A robot's base is hidden by an upright sheet drum in two halves. The front half comes off for cable work. This part joins the halves at a seam; there are two seams, so 3,000 are needed a year.

- Drum: 2 mm sheet, inside radius 263 mm. The halves meet with a gap of about 1 mm.
- Each half has one 6.6 mm hole for an M6 × 8 button-head screw, 4° to its side of the seam and 21 mm below the drum's top edge.
- Screws are driven from outside; nobody can reach behind the sheet.
- Moving cables sweep the space inside a radius of 245 mm.
- Nothing may stand above the drum's top edge, where the robot turns.
- It carries the cover only, in a dusty workshop.

Since nobody can hold a nut behind the sheet, the part itself must carry the threads. It is a curved strip of S235, laser cut flat, pressed in a die to the drum's inside radius of 263 mm and then tapped in a jig, so that bending cannot distort the threads. Bending rolls would leave the ends of so short a strip flat.

The strip is 6 mm thick. An M6 × 8 screw loses 2 mm in the sheet, and the other 6 mm fill the thread, one screw diameter. The inner face lies at radius 257 mm, 12 mm clear of the cables.

It spans 8° to each side of the seam, about 73 mm in all, so each screw sits midway between the seam and the strip's end. At 30 mm high it backs both sheet edges and ends 6 mm below the drum's top. Powder coating protects it; plugs keep the powder out of the two threads.

The model, in OpenSCAD:

```openscad
// Drum strap. z is the drum's axis, and the seam lies on +x; z = 0 is the underside of the robot's base, 333 mm below the drum's top edge.

$fn = 96;
eps = 0.5;

DRUM_D = 530;
DRUM_T = 2;
STRAP_T = 6;
STRAP_Z = [297, 327];
STRAP_HALF = 8;  // joins the halves; its half width in degrees
SCREW_D = 6;

// A length of a ring about z, between two angles.
module sector(r0, r1, z0, z1, begin, end) {
    rotate([0, 0, begin])
        rotate_extrude(angle = end - begin, $fn = 720)
            translate([r0, z0])
                square([r1 - r0, z1 - z0]);
}

// Holes through the strap, on either side of the seam.
module strap_screws(seam, sides = [1, -1]) {
    depth = STRAP_T + 2;
    for (side = sides)
        rotate([0, 0, seam + side * STRAP_HALF / 2])
            translate([DRUM_D / 2 - DRUM_T - depth, 0, (STRAP_Z[0] + STRAP_Z[1]) / 2])
                rotate([0, 90, 0])
                    cylinder(d = SCREW_D, h = depth + eps);
}

difference() {
    sector(DRUM_D / 2 - DRUM_T - STRAP_T, DRUM_D / 2 - DRUM_T, STRAP_Z[0], STRAP_Z[1], -STRAP_HALF, STRAP_HALF);
    strap_screws(0);
}
```
